This strut links the top rail of an underwater vehicle's frame to a horizontal steel plate that carries the stern thrusters, one on each side and 50 a year. Measured from the vehicle's centreline and the plate's top face, the foot is centred 247 mm out, on a plate that ends at 267 mm, and the rail's axis is 300 mm out and 316 mm up, running fore and aft inside a sleeve of 38.1 mm outside diameter. When the vehicle hangs from its tether at twice its weight, the strut may see 1.6 kN along its length and 235 N m at the rail, bending it across the vehicle; it works in salt water, is joined to 316L at both ends, and should add buoyancy if it can.

Bending decides this one. A 25.4 × 1.6 mm tube would reach 350 MPa under 235 N m, twice the yield of 316L. At 31.75 × 2.5 mm the section modulus is 1,559 mm³, so bending gives 151 MPa and the axial load another 7. That is under 170, though not by much.

The offsets make the strut lean atan(53 / 316) = 9.5°. Its foot is mitred at that angle to stand flat on the plate, and its outer edge stays 4 mm inside the plate's edge for the weld. The top is coped to 38.1 mm for the sleeve, with the tips cut 10.6 mm short of the rail's axis.

Welded at both ends, the tube is airtight and displaces water. A 4 mm vent, 70 mm from the foot, lets hot gas out during welding and is plugged afterwards. It faces fore or aft, where this bending stresses the wall least.

CAD program (CadQuery, mm):

```python
"""Stern strut."""

import math
import cadquery as cq

PLATE = 6.35
TUBE_WALL = 1.6
VENT_D, VENT_PLUG, VENT_INSET = 4, 6, 70  # the tube is airtight: its vent is plugged after welding
FRAME_D = 31.75
FRAME_TOP = 1095
STRUT_D = 25.4
STRUT_LEAN = 9.5
STRUT_EAR = 9.6
DOUBLER_D = 38.1
STERN_STRUT_WALL, STERN_STRUT_EAR = 2.5, 10.6
UPPER_Z = 918
LOWER_Z = 633
CRADLE_Z = (UPPER_Z + LOWER_Z - PLATE) / 2  # underside
STRUT_LENGTH = (FRAME_TOP - CRADLE_Z - PLATE) / math.cos(math.radians(STRUT_LEAN))


def polar(radius, angle):
    return radius * math.cos(math.radians(angle)), radius * math.sin(math.radians(angle))


STERN_STRUT = (STRUT_LENGTH, STRUT_LEAN, FRAME_D, STERN_STRUT_WALL, DOUBLER_D, STERN_STRUT_EAR)


def strut(length, lean, d=STRUT_D, wall=TUBE_WALL, cope_d=FRAME_D, ear=STRUT_EAR):
    """A tube along X from the thrusters' plate (the cradle), where it is mitred, towards the axis of a frame rail.

    The origin is the foot's centre on the plate's top face; the heights above are from the deck that the vehicle stands on.
    """
    tube = (
        cq.Workplane("YZ")
        .workplane(offset=-d)
        .circle(d / 2)
        .circle(d / 2 - wall)
        .extrude(d + length - ear)
    )
    foot = cq.Plane(origin=(0, 0, 0), xDir=(0, 0, 1), normal=(*polar(-1, lean), 0))
    mitre = cq.Workplane(foot).rect(3 * d, 3 * d).extrude(2 * d)
    cope = cq.Workplane("XY", origin=(length, 0, 0)).circle(cope_d / 2).extrude(d, both=True)
    vent = cq.Workplane("XY", origin=(VENT_INSET, 0, d / 2)).circle(VENT_D / 2).extrude(-VENT_PLUG)
    return tube.cut(mitre).cut(cope).cut(vent)


result = strut(*STERN_STRUT)
```
